A hinged flap under the fruit separator should just close by itself when empty, and open when two tomatoes of 14 g lie on it, 80 mm from the hinge pin.

The flap's own weight opens it with 51 N mm. On the other side of the pin is a tail, 10 mm wide, with a slot for an M8 × 45 screw that can sit 35 to 41 mm from the pin. Tail, screw and lock nut give back 13 N mm. The rest must come from two equal weights, one on each side of the tail, held by that screw. The lock nut is 9.2 mm high. A stop touches the tail up to 13 mm from the pin.

Juice drips here and the parts are washed. Twenty a year.

The two weights must supply at least 51 − 13 = 38 N mm, but less than 38 + 22, because two fruits bring 2 × 0.014 × 9.81 × 80 = 22 N mm.

A plain disc, 30 mm across and 12 thick with a 9 mm hole, has 7.7 cm³. In stainless steel that is 62 g. At 38 mm from the pin, two of them give 2 × 0.062 × 9.81 × 38 = 46 N mm, so the flap closes with 8 N mm to spare and two fruits still open it. Sliding the screw in its slot trims the rest.

Being round, the weight can turn on its screw without changing the balance. Its 15 mm radius stays clear of the stop even with the screw at 35 mm. Two weights and the tail make 34 mm, which leaves 11 mm of the screw for the lock nut.

It is turned from 303 bar, which cuts easily and needs no coating, with 0.5 mm chamfers.

CAD program (FreeCAD, mm):

```python
"""Flap weight."""

import FreeCAD as App
import Part
from FreeCAD import Vector

FLAP_WEIGHT = (30, 12)
CLEAR = {2: 2.4, 2.5: 2.9, 3: 3.4, 4: 4.5, 5: 5.5, 6: 6.6, 8: 9, 10: 11}

inside = CLEAR[8]
outside = FLAP_WEIGHT[0]
z0 = 0
z1 = FLAP_WEIGHT[1]
edge = 0.5

base = Vector(0, 0, z0)
ring = Part.makeCylinder(outside / 2, z1 - z0, base).cut(Part.makeCylinder(inside / 2, z1 - z0, base))
rims = [e for e in ring.Edges if isinstance(e.Curve, Part.Circle)]

result = ring.makeChamfer(edge, rims)
Part.show(result)
```
